Eight stainless rods, 12.7 mm in diameter and 82 mm apart, reach under a bag from each side of a robot's gripper; this piece joins one row of them and hangs from two arms. From its middle, the arms stand at 180 mm to either side, each with a flat upright edge 19 mm wide and an M8 thread. The rods come up vertically from below. With the bag lifted and swung at once, each bends at its root with 29 N m. The row gets knocked against rollers and is washed down. Two a gripper, 800 a year.

The rods are stainless and so is the bar, 304, because they are welded together and then washed for years. A 25.4 mm square bar, sawn to 635 mm, gives a flat side for the arms and needs only drilled holes.

Each rod goes right through a 12.8 mm hole, and the weld on top merely keeps it there. The hole's wall takes the bending: 6 × 29,000/(12.7 × 25.4²) = 21 MPa at its ends. A rod butt-welded underneath would put all of that moment into the weld.

Two 9 mm cross holes at ±180 mm take the M8 screws. The nearest rods are at ±205 mm, so 14 mm of metal remains between the holes. The bar's square face against the arm's edge keeps it from rolling, and so one screw an arm is enough. About 24 mm of bar stands beyond each outer rod.

CAD program (build123d, mm):

```python
"""Tine bar. It runs along z from one end at z = 0, so its middle is at z = 317.5; in use y points up, and the arms lie against the +x side."""

from collections import namedtuple
from functools import cache
from build123d import *

FLAT_D = 22
ARM_X = 180
TINE_BAR = 25.4
TINE_BAR_L = 635
TINES = 8
TINE_PITCH = 82
TINE_D = 12.7
CLEARANCE = {3: 3.4, 4: 4.5, 5: 5.5, 6: 6.6, 8: 9, 10: 11, 12: 13.5, 16: 17.5, 24: 26}
FRONT = (1, 0, 0)
BACK = (-1, 0, 0)
LEFT = (0, 1, 0)
ON_FACE = (Align.CENTER, Align.CENTER, Align.MIN)


def facing(at, way, x=None):
    """A place whose z points along way."""
    z = Vector(way).normalized()
    x = Vector(x or (FRONT if abs(z.X) < 0.9 else LEFT))
    return Plane(Vector(at), x - z * x.dot(z), z).location


def outline(corners):
    """A polygon; a third number at a corner is its radius."""
    with BuildSketch() as sketch:
        Polygon(*[c[:2] for c in corners], align=None)
        for radius in sorted({c[2] for c in corners if len(c) > 2}):
            fillet([sketch.vertices().sort_by_distance(c[:2])[0] for c in corners if c[2:] == (radius,)], radius)
    return sketch.sketch


def half_section(corners):
    """The (r, z) outline of a piece that is round about z."""
    return Plane.XZ * outline(corners)


def turned(corners, place=Location()):
    with BuildPart() as part:
        revolve(half_section(corners), Axis.Z)
    return place * part.part


Drilled = namedtuple("Drilled", "place d depth m pitch thread lead reamed flat", defaults=(0, 0, 0, 0, False, False))  # place: on the face or on a cast flat, z out of the metal


def plain(places, d, depth, lead=0, reamed=False):
    return [Drilled(p, d, depth, lead=lead, reamed=reamed) for p in places]


@cache
def drill_shape(d, depth, m, thread, lead):
    mouth = [(m / 2, lead), (m / 2, -thread), (d / 2, -thread)] if m else [(d / 2, lead)]
    return turned([(0, lead), *mouth, (d / 2, -depth), (0, -depth - 0.3 * d)])


def cast_flats(holes):
    """Where a nut or a screw's head bears on a curved skin, the pattern is flattened."""
    flat = turned([(0, 0), (FLAT_D / 2, 0), (FLAT_D / 2 + 6, 1.6), (0, 1.6)])
    return [h.place * flat for group in holes.values() for h in group if h.flat]


def drill(holes):
    """Cuts named groups of holes in the piece that is being built."""
    for flat in cast_flats(holes):
        add(flat, mode=Mode.SUBTRACT)
    add([h.place * drill_shape(h.d, h.depth, h.m, h.thread, h.lead) for group in holes.values() for h in group], mode=Mode.SUBTRACT)


TINE_X = [TINE_PITCH * (k - (TINES - 1) / 2) for k in range(TINES)]


def tine_bar_holes():
    return {
        "tines": plain([facing((0, TINE_BAR / 2, TINE_BAR_L / 2 + x), LEFT) for x in TINE_X], TINE_D + 0.1, TINE_BAR + 1),
        "arms": plain([facing((-TINE_BAR / 2, 0, TINE_BAR_L / 2 + side * ARM_X), BACK) for side in (1, -1)], CLEARANCE[8], TINE_BAR + 1),
    }


with BuildPart() as part:
    Box(TINE_BAR, TINE_BAR, TINE_BAR_L, align=ON_FACE)
    drill(tine_bar_holes())

result = part.part
```
